A gimbal ring in a dish-pointing rig hangs on its hub by two opposite pivots, and this is the pin of one pivot. Measured outward from the gimbal's centre, the hub's bush has a 6 mm bore from 17 to 25 mm with a 0.5 mm shim on its flange, and the aluminium ring has a 10 mm reamed hole from 37.25 mm to a flat at 42 mm, over which a 4 mm steel cover, recessed to suit, will be screwed. The pin must go in by hand from outside, swing ±22° in the bush, and carry 500 N across it and 520 N outward along it; eight are needed a year.

Going in from outside, the pin has to step down towards the centre: head, 10 mm seat, 6 mm journal. It is turned in 42CrMo4 and ground.

The seat runs 16.5 mm from the flat to a shoulder that meets the shim, and this shoulder takes the outward push. The journal is 8 mm long and stops 0.5 mm short of the bush's end. With 500 N at the bush's middle, 4.5 mm from the shoulder, the journal sees 2,250 / 21 = 107 MPa. The seat at the ring's inner edge sees 500 × 16.25 / 97.6 = 83 MPa.

The ring grips only 4.75 mm of the seat, so the pin also needs clamping. Its head is 14 mm across and 1.5 mm thick, held to ±0.02 mm. A cover recess 0.04 mm shallower then nips it tight on the flat. Seat and journal are 0.02 mm under size, so the pin slips in and out without a press.

The part in build123d (millimetres):

```python
"""Ring pin. z = 0 under its head, on the ring's flat 42 mm from the gimbal's centre; z points outward."""

from build123d import *

EDGE = 0.5  # lead-ins and broken edges
SLIP = 0.02  # a pilot or spigot under its bore
RING_FLAT = 42
PIVOT_BORE = 6
PIVOT_WALL = 1
INNER_SEAT = 24
PIN_D, PIN_HEAD_D, PIN_HEAD_T, JOURNAL_L = 10, 14, 1.5, 8
SHIM_T = 0.5


def section(*corners):
    """Half the section of a turned piece, as corners (r, z); a corner (r, z, c) is chamfered by c."""
    points = []
    for k, (r, z, *size) in enumerate(corners):
        here = Vector(r, z)
        beside = [Vector(corners[j % len(corners)][:2]) for j in (k - 1, k + 1)]
        points += [here + (other - here).normalized() * size[0] for other in beside] if size else [here]
    with BuildSketch(Plane.XZ) as half:
        Polygon(*points, align=None)
    return half.sketch


INNER_REACH = RING_FLAT - INNER_SEAT - PIVOT_WALL - SHIM_T
reach = INNER_REACH
journal = True

seat, neck, tip = (PIN_D - SLIP) / 2, (PIVOT_BORE - SLIP) / 2, -reach - JOURNAL_L
end = [(0, tip), (neck, tip, EDGE), (neck, -reach)] if journal else [(0, -reach)]
with BuildPart() as pin:
    revolve(section(*end, (seat, -reach, 0.3), (seat, 0), (PIN_HEAD_D / 2, 0), (PIN_HEAD_D / 2, PIN_HEAD_T, 0.3), (0, PIN_HEAD_T)), Axis.Z)

result = pin.part
```
